What it does: takes 1,000 A from an outer conductor of a busbar run up into a branch, and 30 kA for 1 s in a fault.

- Datum: the run's axis, x up the branch; y from the middle of the four conductors.
- Foot: on the upper edge of an 80 x 4.5 mm copper bar at x = 40, centred on y = 9. The joint must carry the full section and end flush, because insulating film lies over it.
- Up to x = 176 it is wrapped in film and clamped in a stack at y = 9.
- From x = 243 a spacer and a seal hold it upright at y = 36.
- Tip at x = 380. It laps on the next section's 80 x 4.5 mm bar, clamped by a bolt in an insulating tube that needs a 25 mm hole, at x = 352.
- 1,000 a year.

It continues a copper bar of 80 x 4.5 mm at one end and laps on another at the other, so I keep that section and metal: 360 mm², 2.8 A/mm², and no mixed-metal weld.

The foot is butt-welded. A 1.5 mm bevel on each face leaves a 1.5 mm land in the middle, so TIG from both sides goes right through and the bead can be dressed flush for the film.

The bar has to step 27 mm sideways between the stack and the spacer. I do that from x = 180 to 220, a slope of about 34 degrees, with 8 mm bends on the middle line. With the bends taken off, that leaves about 1.5 mm of straight bar past the film and 20 before the spacer.

The blank is sawn, and a press tool offsets it, pierces the 25 mm hole and coins the dimples in both contact faces. The tip has a 0.8 mm bevel to lead it into the joint. Tinning follows the weld.

The model, in build123d:

```python
"""Outer branch bar."""

from functools import cache
from build123d import *

SIDES = (-1, 1)
BRANCH_ARM = 380
OVERHANG = 28  # of the bars beyond the side plates
BAR_WIDTH = 80
BAR_THICK = 4.5  # 2.8 A/mm2
BAR_EDGE = 0.8
CONTACT_PITCH = 24
CONTACT_LENGTH = 80
JOINT_HOLE = 25  # for an M16 bolt in its insulating tube
HOLE_BACK = OVERHANG  # from the tip: the bolt stands where the side plates butt
HOLE_BEVEL = 0.5
TIP_BEVEL = 0.8  # leads the bar into the joint
DIMPLES = 19  # each way
DIMPLE_PITCH = 4
DIMPLE_D = 2
DIMPLE_DEPTH = 0.5  # coined
OFFSET_FROM = 200  # back from the tip, where the bars leave the stack
OFFSET_TO = 160  # and where they have spread
OFFSET_RADIUS = 8
WELD_BEVEL = 1.5  # on both faces of the branch bar's foot; the weld fills it and is dressed flush
OUTER = 1.5
WRAP = 0.5  # two layers of polyester film in the stack, shrink sleeve over the offsets
PATCH = 0.5
STACK_PITCH = BAR_THICK + 2 * WRAP + PATCH
ON_FLOOR = (Align.CENTER, Align.CENTER, Align.MIN)


def dimple_places():
    """On a contact face, from the bar's tip."""
    grid = [(k - DIMPLES // 2) * DIMPLE_PITCH for k in range(DIMPLES)]
    places = [Vector(x - CONTACT_LENGTH / 2, z) for x in grid for z in grid]
    return [(p.X, p.Y) for p in places if (p - Vector(-HOLE_BACK, 0)).length > JOINT_HOLE / 2 + DIMPLE_D]


def end_bevels(x, y, size):
    """What 45 degree bevels take off both faces of a bar that ends at x, y."""
    with BuildSketch(mode=Mode.PRIVATE) as waste:
        with Locations(*[(x, y + way * BAR_THICK / 2) for way in SIDES]):
            RegularPolygon(size, 4)
    return waste.sketch


@cache
def contact_end():
    """The bare end of a bar, tip at x = 0: a lead-in, the joint bolt's hole, and dimples in both faces."""
    with BuildPart(mode=Mode.PRIVATE) as end:
        extrude(Plane.YZ * bar_section(), -CONTACT_LENGTH)
        extrude(end_bevels(0, 0, TIP_BEVEL), BAR_WIDTH, both=True, mode=Mode.SUBTRACT)
        with Locations(Plane.XZ):
            with Locations((-HOLE_BACK, 0)):
                Hole(JOINT_HOLE / 2)
        chamfer(end.edges(Select.LAST).filter_by(GeomType.CIRCLE), HOLE_BEVEL)
        with Locations(*[Plane((0, way * BAR_THICK / 2, 0), (1, 0, 0), (0, -way, 0)) for way in SIDES]):
            with Locations(*dimple_places()):
                Cone(DIMPLE_D / 2, 0, DIMPLE_DEPTH, align=ON_FLOOR, mode=Mode.SUBTRACT)
    return end.part


def arm_corners(arm, place):
    """A bar's middle line from the stack to its contact end."""
    return [(arm - OFFSET_FROM, place * STACK_PITCH), (arm - OFFSET_TO, place * CONTACT_PITCH),
            (arm - CONTACT_LENGTH, place * CONTACT_PITCH)]


def bar_section(film=0):
    """The bar's section with so much film round it."""
    with BuildSketch(mode=Mode.PRIVATE) as section:
        RectangleRounded(BAR_THICK + 2 * film, BAR_WIDTH + 2 * film, BAR_EDGE + film)
    return section.sketch


def offset_run(corners, section):
    """A section carried along a bar's middle line."""
    with BuildPart(mode=Mode.PRIVATE) as run:
        with BuildLine() as middle:
            FilletPolyline(*corners, radius=OFFSET_RADIUS)
        sweep(Plane(corners[0], (0, 1, 0), (1, 0, 0)) * section, middle.wire())
    return run.part


place = OUTER

foot = (BAR_WIDTH / 2, place * STACK_PITCH)
with BuildPart() as bar:
    add(offset_run([foot, *arm_corners(BRANCH_ARM, place)], bar_section()))
    extrude(end_bevels(*foot, WELD_BEVEL), BAR_WIDTH, both=True, mode=Mode.SUBTRACT)
    with Locations((BRANCH_ARM, place * CONTACT_PITCH)):
        add(contact_end())

result = bar.part
```
